We need the body of a fanless servo motor, which holds the stator and passes its heat, some 150 W from the copper alone, to air at 40 C. From its front end, on the motor axis, the steel stator lies between 51 and 126 mm; it is 106.24 mm across and must still be gripped when the body is at 135 C. End shields close it at 0 and 231 mm with spigots 107 mm across and 9 mm long, each held by four M6 screws at (±49, ±35) that reach up to 11.5 mm in. On top, at 30 and 200 mm, stand two connectors with 29 mm square bases, a 16 mm lead plug and four M3 screws on a 22.6 mm square; an M4 earth stud goes through at 14.5 mm. Stay within a 145 mm square. Volume: 3,000 a year.

Heat needs a large surface and a tight path to it. An extrusion in 6063-T6 gives both: fins mostly at 9 mm pitch, nine on each of three sides, in one section 127 mm square. The fourth side carries a 41 mm wide platform for the connectors.

The stator seat is bored to 106 mm, a shrink fit of 0.24 mm. Aluminium outgrows steel by 1.2 µm per kelvin on that diameter, so 115 K of warming costs 0.14 mm and some grip remains. At 180 C the bore opens by 0.4 mm and the stator drops in. In front of the seat the bore is 107 mm, so the stator passes freely until it reaches the seat, and a 1 mm shoulder at the seat's far end stops it.

The M6 threads run into solid metal beside the corner fins. The connector seats are milled and left bare, which earths the connectors through the body.

CAD program (CadQuery, mm):

```python
"""Housing."""

import cadquery as cq

HOUSING_FRONT, HOUSING_BACK = 116, 347
POWER_AT, FEEDBACK_AT = 146, 316
LEAD_IN = 0.5
PITCH = {3: 0.5, 4: 0.7, 5: 0.8, 6: 1, 8: 1.25}
HOUSING, RING_D, RAW_BORE, SPIGOT_D = 127, 115, 104, 107
HOUSING_L = HOUSING_BACK - HOUSING_FRONT
FIN_PITCH, FIN_TIPS, FIN_TAPER = 9, (3, 2, 3, 3), 0.5  # tip widths from the middle fin outward
CORNER_FIN, CORNER_FILLET, VALLEY_FLOOR, TIP_GROOVE = (35.5, 41.5), 6, 55, (2, 1.2)
PLATFORM = 41
ELBOW_SEAT, ELBOW_PAD = HOUSING / 2 - 0.2, (30, 30, 3.5)  # bare, milled seats under the elbows
PORT = (49, 35)  # screw ports in the corner fins
PORTS = [(a * PORT[0], b * PORT[1]) for a in (-1, 1) for b in (-1, 1)]
PORT_DEPTH, REAR_SEAT_L, LEAD_HOLE_D = 14, 12, 16
EARTH_AT, EARTH_SINK, EARTH_SCREW_L = 130.5, (8, 4.4), 12  # the earth stud passes through the platform; its counterbore
STATOR_D = 106
STACK_L = 75
STACK_FRONT = 167
STACK_BACK = STACK_FRONT + STACK_L
ELBOW_SCREWS = 22.6


def drill_depth(d, depth):
    """The full diameter of a tapping drill runs past its thread."""
    return depth + 2 * PITCH[d]


def tapped_hole(body, plane, spots, d, depth):
    """Cuts blind threads, with their tapping drills, downward from the plane at the given spots."""
    threads = cq.Workplane(plane).pushPoints(spots).circle(d / 2).extrude(-depth)
    drills = cq.Workplane(plane).pushPoints(spots).circle((d - PITCH[d]) / 2).extrude(-drill_depth(d, depth))
    return body.cut(threads).cut(drills)


ELBOW_SPOTS = [(a * ELBOW_SCREWS / 2, b * ELBOW_SCREWS / 2) for a in (-1, 1) for b in (-1, 1)]


def in_corner(edge):
    """Whether an upright edge lies where two corner fins meet."""
    far, at = CORNER_FIN[1], edge.Center()
    return abs(abs(at.x) - far) + abs(abs(at.y) - far) < 0.01


def housing_extrusion():
    """The extruded profile: a ring with nine fins a side, and a platform on top."""
    tip, (near, far) = HOUSING / 2, CORNER_FIN
    fins = cq.Workplane("XY")
    for k in range(-3, 4):
        half, y = FIN_TIPS[abs(k)] / 2, k * FIN_PITCH
        fins = fins.polyline([
            (tip - 16, y - half - FIN_TAPER),
            (tip, y - half),
            (tip, y + half),
            (tip - 16, y + half + FIN_TAPER),
        ]).close()
    fins = fins.extrude(HOUSING_L)

    corner_y = (near + far) / 2
    corner_fins = (
        cq.Workplane("XY")
        .pushPoints([((near + tip) / 2, way * corner_y) for way in (-1, 1)])
        .rect(tip - near, far - near)
        .extrude(HOUSING_L)
    )
    grooves = (
        cq.Workplane("XY")
        .pushPoints([(tip, way * corner_y) for way in (-1, 1)])
        .rect(2 * TIP_GROOVE[1], TIP_GROOVE[0])
        .extrude(HOUSING_L)
    )
    floors = (
        cq.Workplane("XY")
        .pushPoints([((near + VALLEY_FLOOR) / 2, way * (3 * FIN_PITCH + near) / 2) for way in (-1, 1)])
        .rect(VALLEY_FLOOR - near, near - 3 * FIN_PITCH + 1)
        .extrude(HOUSING_L)
    )
    side = fins.union(corner_fins.cut(grooves)).union(floors)

    body = cq.Workplane("XY").circle(RING_D / 2).extrude(HOUSING_L)
    for turn in range(4):
        body = body.union(side.rotate((0, 0, 0), (0, 0, 1), 90 * turn))
    body = body.union(cq.Workplane("XY").center(0, tip / 2).rect(PLATFORM, tip).extrude(HOUSING_L))

    body = body.edges("|Z").filter(lambda e: not in_corner(e)).fillet(0.55)
    body = body.edges("|Z").filter(in_corner).fillet(CORNER_FILLET)
    return body.cut(cq.Workplane("XY").circle(RAW_BORE / 2).extrude(HOUSING_L))


FRONT_BORE = [
    (SPIGOT_D / 2 + 0.6, 0),
    (SPIGOT_D / 2, 1.6),
    (SPIGOT_D / 2, STACK_FRONT - HOUSING_FRONT - 2),
    (STATOR_D / 2, STACK_FRONT - HOUSING_FRONT - 0.5),
    (STATOR_D / 2, STACK_BACK - HOUSING_FRONT),
    (RAW_BORE / 2 - 0.5, STACK_BACK - HOUSING_FRONT),
]
REAR_BORE = [
    (SPIGOT_D / 2 + 0.6, HOUSING_L),
    (SPIGOT_D / 2, HOUSING_L - 1.6),
    (SPIGOT_D / 2, HOUSING_L - REAR_SEAT_L),
    (RAW_BORE / 2 - 0.5, HOUSING_L - REAR_SEAT_L - 2),
]
ELBOW_THREAD_DEPTH = 7

housing = housing_extrusion()
for bore in (FRONT_BORE, REAR_BORE):
    housing = housing.cut(
        cq.Workplane("XZ")
        .polyline([(0, bore[0][1]), *bore, (0, bore[-1][1])])
        .close()
        .revolve(360, (0, 0, 0), (0, 1, 0))
    )

front = cq.Plane(origin=(0, 0, 0), xDir=(1, 0, 0), normal=(0, 0, -1))
rear = cq.Plane(origin=(0, 0, HOUSING_L), xDir=(1, 0, 0), normal=(0, 0, 1))
for end in (front, rear):
    housing = tapped_hole(housing, end, PORTS, 6, PORT_DEPTH)

for station in (POWER_AT, FEEDBACK_AT):
    seat = cq.Plane(origin=(0, ELBOW_SEAT, station - HOUSING_FRONT), xDir=(1, 0, 0), normal=(0, 1, 0))
    pad = cq.Workplane(seat).rect(ELBOW_PAD[0], ELBOW_PAD[1]).extrude(1).edges("|Y").fillet(ELBOW_PAD[2])
    housing = (
        housing.cut(pad)
        .copyWorkplane(cq.Workplane(seat))
        .pushPoints([(0, 0)])
        .cskHole(LEAD_HOLE_D, LEAD_HOLE_D + 2 * LEAD_IN, 90, 16)
    )
    housing = tapped_hole(housing, seat, ELBOW_SPOTS, 3, ELBOW_THREAD_DEPTH)

earth = cq.Plane(origin=(0, HOUSING / 2, EARTH_AT - HOUSING_FRONT), xDir=(1, 0, 0), normal=(0, 1, 0))
housing = (
    housing.copyWorkplane(cq.Workplane(earth))
    .pushPoints([(0, 0)])
    .cboreHole(4, EARTH_SINK[0], EARTH_SINK[1], EARTH_SCREW_L)
)

result = housing
```
